The front of a control box needs a cover layer that gives it a clean, wipeable face.

Positions are from the panel's centre, x to the right and y up. The flat area is 108 x 66 mm. Behind it are:
- a display, 57 x 25 mm, at (-16.5, 8.5), 0.2 mm below the surface;
- a knob's shaft in an 8 mm hole at (32, 10);
- two 5 mm lamps that stand 1.5 mm proud, at (-44, -16) and (-33, -16);
- a push key at (-14, -16) in an 18 mm hole, its 3.5 mm button 0.5 mm below the surface, with 0.25 mm of travel at 1.6 N;
- four countersunk screws with 6.8 mm recesses at (+/-48, +/-25.5).

The key must work and the screws should not be seen. Gloved fingers, ethanol wipes. 1,500 a year.

The key decides the thickness: the layer must bend over it. I use self-adhesive polycarbonate film, 0.2 mm thick, and leave it whole above the key. A finger pushes it in by 0.5 mm to touch the button and 0.25 mm more to switch, across an 18 mm hole, so the film stretches little. Adhesive over the whole back would stick to the button at each press, so I leave it off in an 18 mm circle at (-14, -16), the full width of the hole. The circle is punched out of the adhesive sheet before that is laminated to the film. The model shows the film alone.

The outline is 106 x 60 mm with 1.5 mm corners. It stays inside the flat area and still covers the screw recesses by 1.1 mm at the narrowest place.

The window is 56 x 24 mm, 0.5 mm smaller than the display on each side, so the film hides the gap round it. The knob's hole is 9 mm and lies under the knob. The lamps get 5.4 mm holes, with 5.6 mm of film between them, which is ample for die-cutting in one stroke.

The model, in build123d:

```python
"""Speed overlay."""

from build123d import *

SIDES = (-1, 1)
OVERLAY_T = 0.2
SPEED = dict(overlay=(106, 60), window=(-16.5, 8.5, 57, 25), knob=(32, 10), lamps=[(-44, -16), (-33, -16)], keys=[(-14, -16)],
             board=(0, 0, 104, 59), screws=[(a * 48, b * 25.5) for a in SIDES for b in SIDES])
panel = SPEED

x, y, w, h = panel["window"]
with BuildPart() as overlay:
    with BuildSketch():
        RectangleRounded(*panel["overlay"], 1.5)
        with Locations((x, y)):
            RectangleRounded(w - 1, h - 1, 0.5, mode=Mode.SUBTRACT)
        for d, places in (9, [panel["knob"]]), (5.4, panel["lamps"]):
            with Locations(*places):
                Circle(d / 2, mode=Mode.SUBTRACT)
    extrude(amount=OVERLAY_T)  # film only; the adhesive behind it is left off in an 18 mm circle at the key

result = overlay.part
```
